Please hang the lift's gearmotor from a bulkhead; 60 a year. The datum is the centre of the gearbox's top mounting face, z up, y toward the bulkhead.

The gearbox hangs below, 62 square, with a 40 mm pilot standing 4 above its face and four M5 threads on a 52 circle. Its shaft points up and drives a chain whose underside is at z 12. The chain pulls toward the bulkhead with up to 400 N at z 18. Gearbox and motor weigh 3.7 kg.

The bulkhead's face is at y 45 and gives support up to z −15. It has upright slots for M5 at x ±35, z −39 and −71, with 1.5 of adjustment up and down to line up the chain. Only its far side can be reached once the gearmotor is in place. Indoor, dry.

The two mounting faces are square to each other, so one bend joins them. I laser cut S235, bend it and zinc plate it.

The top plate is 4 thick, equal to the pilot's height. Cap heads on it end at z 9, 3 below the chain. It has a 40.3 hole for the pilot and four 5.5 holes on the 52 circle.

The leg lies on the bulkhead at y 45. The chain pulls above the bulkhead's support, so the bracket tips over the edge at z −15 and bends most there: 400 × 33 = 13 N m. A leg 92 wide and 4 thick has 245 mm³, which gives 54 MPa. Below that edge the screws hold the leg back. If the upper two, 24 down, do it alone, they take 13 200 / 24 = 550 N between them, which is little for M5.

The leg's inner face is 10 from the gearbox, too tight to hold a loose nut. So it has four 6.4 holes for clinch nuts, and the screws come from the far side. The top plate's two free corners are rounded to 15; the leg's lower two stay square.

The part in CadQuery (millimetres):

```python
"""Lift motor bracket."""

import cadquery as cq

SIDES = (1, -1)
CLEAR = {3: 3.4, 4: 4.5, 5: 5.5, 6: 6.6, 8: 9, 10: 11}  # clearance holes, ISO 273
CLINCH = {4: 5.4, 5: 6.4}
SLOT_Z = 126
BAY_HALF = 235
SEAT_Z = SLOT_Z - 1
GEAR_PILOT = 40
GEAR_PCD = 52
OUTPUT_SHOULDER = 15
TOOTH_T = 5.3
SPROCKET_L = 25
LIFT_MOTOR_Y = 190
FLANGE_T = 8
SPACER_T = 3
SCREW_Z = SEAT_Z + FLANGE_T + SPACER_T + SPROCKET_L
LIFT_FACE_Z = SCREW_Z - TOOTH_T - OUTPUT_SHOULDER
BRACKET_T, BRACKET_W = 4, 92
BRACKET_SCREWS = [(s * 35, z) for s in SIDES for z in (70, 102)]

back, mid = BAY_HALF - LIFT_MOTOR_Y - BRACKET_T / 2, BRACKET_T / 2
inner, outer, bottom = back - mid, back + mid, 56 - LIFT_FACE_Z

bracket = (  # the gearbox's face at its origin
    cq.Workplane("YZ")
    .polyline([(-40, 0), (inner, 0), (inner, bottom), (outer, bottom), (outer, BRACKET_T), (-40, BRACKET_T)])
    .close()
    .extrude(BRACKET_W / 2, both=True)
    # the bend
    .edges(cq.selectors.NearestToPointSelector((0, outer, BRACKET_T)))
    .fillet(2 * BRACKET_T)
    .edges(cq.selectors.NearestToPointSelector((0, inner, 0)))
    .fillet(BRACKET_T)
    .edges("|Z and <Y")
    .fillet(15)
)

bracket = (
    bracket.copyWorkplane(cq.Workplane("XY", origin=(0, 0, BRACKET_T)))
    .hole(GEAR_PILOT + 0.3)
    .copyWorkplane(cq.Workplane("XY", origin=(0, 0, BRACKET_T)))
    .polarArray(GEAR_PCD / 2, 45, 360, 4)
    .hole(CLEAR[5])
    .copyWorkplane(cq.Workplane("XZ", origin=(0, inner, 0)))
    .pushPoints([(x, z - LIFT_FACE_Z) for x, z in BRACKET_SCREWS])
    .hole(CLINCH[5])
)

result = bracket
```
